A 1.5 kg inspection camera plugs into its holder with a 40 mm spigot and must be locked and released by a gloved hand, without tools. The spigot has a blind hole, 5 mm wide and 4.5 mm deep. Straight above it the holder has an M8 thread, covered by a 2 mm plate with a 14.5 mm hole that houses an 8 × 2.5 mm O-ring; from the plate's top to the spigot's surface is 16 mm. When the crawler hangs nose down and knocks against a shaft, the camera pulls on the lock with 150 N, ten times its weight. Sewage must not enter past the thread. The need is 100 a year.

One part does three jobs: it locks, seals and gives the hand a grip. It is turned from stainless 303, and the wing is then milled from the head.

The 4.9 mm dog point reaches 19.5 mm below the plate's top, so it enters the spigot by 3.5 mm and stays 1 mm off the hole's floor. The head can then seat fully. Its 16 mm flange covers the plate's hole and squeezes the O-ring from 2.5 to 2 mm.

The wing is 25 mm long and 6 mm thick, and tumbling rounds its edges for the glove.

The camera's 150 N acts about 4.3 mm below the end of the thread and bends the point with 0.64 N m, or 56 MPa.

The part in CadQuery (millimetres):

```python
"""Lock screw. A wing screw whose dog point enters the camera's spigot."""

import cadquery as cq

SIDES = (1, -1)
ON_BASE = (True, True, False)


def turned(*points):
    """Revolves a half section of (radius, z)."""
    return cq.Workplane("XZ").polyline(points).close().revolve(360, (0, 0, 0), (0, 1, 0))


screw = turned((0, -19.5), (2, -19.5), (2.45, -19), (2.45, -13.5), (3.3, -13.5), (4, -12.8), (4, -3), (3.15, -3), (3.15, 0), (8, 0), (8, 2), (12.5, 2), (12.5, 5), (11.5, 6), (0, 6))
screw = screw.cut(
    cq.Workplane("XY", origin=(0, 0, 1.7))
    .pushPoints([(0, s * 13) for s in SIDES])
    .box(30, 20, 5, centered=ON_BASE)
)

result = screw
```
